Each drive in a server sits in a plastic carrier with a sprung lever across its nose. This part holds the lever shut until a thumb pushes it to the left, and catches again when the lever is pressed home. The push must stay below 30 N.

From the centre of the carrier's upright post, seen from the front:
- Post: 5 mm wide, 1.6 mm deep, 6 mm high, on a floor 3.2 mm below the drive's mid-height
- Drive: 2 mm behind
- Front wall: 10.6 to 12.4 mm ahead, with an opening from 8.4 mm left to 3 mm right
- Lever's nose: its tip is 9 mm to the right and its front face 8.3 mm ahead; it swings forward, and its rear corner is chamfered
- Carrier's top: 7.6 mm above the floor

Sixteen go into each server: 64,000 a year.

Spring, hook and thumb pad can be one moulding if the plastic bends well, so I choose acetal.

A rectangular eye, 4.9 × 1.5 mm, is pressed on the post and cannot turn. From it an arm 1 mm thick and 5.7 mm high runs forward for about 9 mm to the hook.

The hook overlaps the lever's nose by 0.7 mm. Bending the arm that far strains it by 3 × 1 × 0.7 / (2 × 9²) = 1.3 % and takes about 4 N, well below the limit. A 1 mm chamfer on the hook's front corner meets the nose's own chamfer, so a closing lever pushes the hook aside.

The pad is 9 mm wide and stands in the front opening with 2 mm free on its left, more than the hook needs. Three arrow-shaped ribs give the thumb grip and point the way to push.

The whole part clears the carrier's floor by 0.3 mm, so it does not rub.

The model, in FreeCAD:

```python
"""Drive release. A thumb pad with a hook, on an arm that bends; its eye is pressed on the carrier's post.

x runs to the right from the drive's middle, y to the rear, and z up from the drive's mid-height.
The post's centre is at x = -24, y = 0.4.
"""

import math

import FreeCAD as App
import Part
from FreeCAD import Vector


def row(count, pitch, middle=0):
    return [middle + (i - (count - 1) / 2) * pitch for i in range(count)]


CARRIER_H = 8.8
CARRIER_FRONT = -12
LEVER_TIP = -15
RELEASE_POST = (-24, 0.4)
RELEASE_ARM_X = -17.3


def drafted(length, width, height, draft, angle):
    """A block on the XY plane, narrowing upwards (angle 90) or downwards (angle -90)."""
    a, b, inset = length / 2, width / 2, height * math.tan(math.radians(draft))
    block = Part.makeWedge(-a, 0, -b, inset - b, inset - a, a, height, b, b - inset, a - inset)
    block.rotate(Vector(0, 0, 0), Vector(1, 0, 0), angle)
    return block


def parted(low, high, x0, x1, y0, y1, draft=0.6):
    """A moulded pad that is drafted both ways from its parting line."""
    middle = Vector((x0 + x1) / 2, (y0 + y1) / 2, 0)
    upper = drafted(x1 - x0, y1 - y0, high, draft, 90)
    lower = drafted(x1 - x0, y1 - y0, -low, draft, -90)
    return upper.fuse(lower).translated(middle)


def prism(points, direction):
    return Part.Face(Part.makePolygon(points + points[:1])).extrude(direction)


(u, v), arm, front, low, top = RELEASE_POST, RELEASE_ARM_X, CARRIER_FRONT, 1.2 - CARRIER_H / 2, 2.8
hook = [(-26, -9.6), (LEVER_TIP - 0.3, -9.6), (LEVER_TIP + 0.7, -8.6), (LEVER_TIP + 0.7, -8.1), (-26, -8.1)]
rib = [(-1.6, 0), (0.3, -2.7), (1.9, -2.7), (0, 0), (1.9, 2.7), (0.3, 2.7)]

# eye, bridge and arm of the spring
release = (
    parted(low + 0.3, top, u - 3.8, u + 3.8, v - 1.8, v + 1.8)
    .fuse(parted(low + 0.3, top, u - 3.8, arm + 0.5, v + 0.5, v + 1.8))
    .fuse(parted(low + 0.3, top, arm - 0.5, arm + 0.5, -8.5, v + 1.8))
)
release = release.cut(Part.makeBox(4.9, 1.5, top - low, Vector(u - 4.9 / 2, v - 1.5 / 2, low)))

# thumb pad and hook
release = release.fuse(parted(low + 0.3, top, -30.4, -21.4, front + 0.6, -9.2))
release = release.fuse(prism([Vector(x, y, -2) for x, y in hook], Vector(0, 0, 4)))

for x in row(3, 2.9, -26):  # grip ribs
    release = release.fuse(prism([Vector(x + dx, front + 0.7, z) for dx, z in rib], Vector(0, -0.9, 0)))

result = release.removeSplitter()
Part.show(result)
```
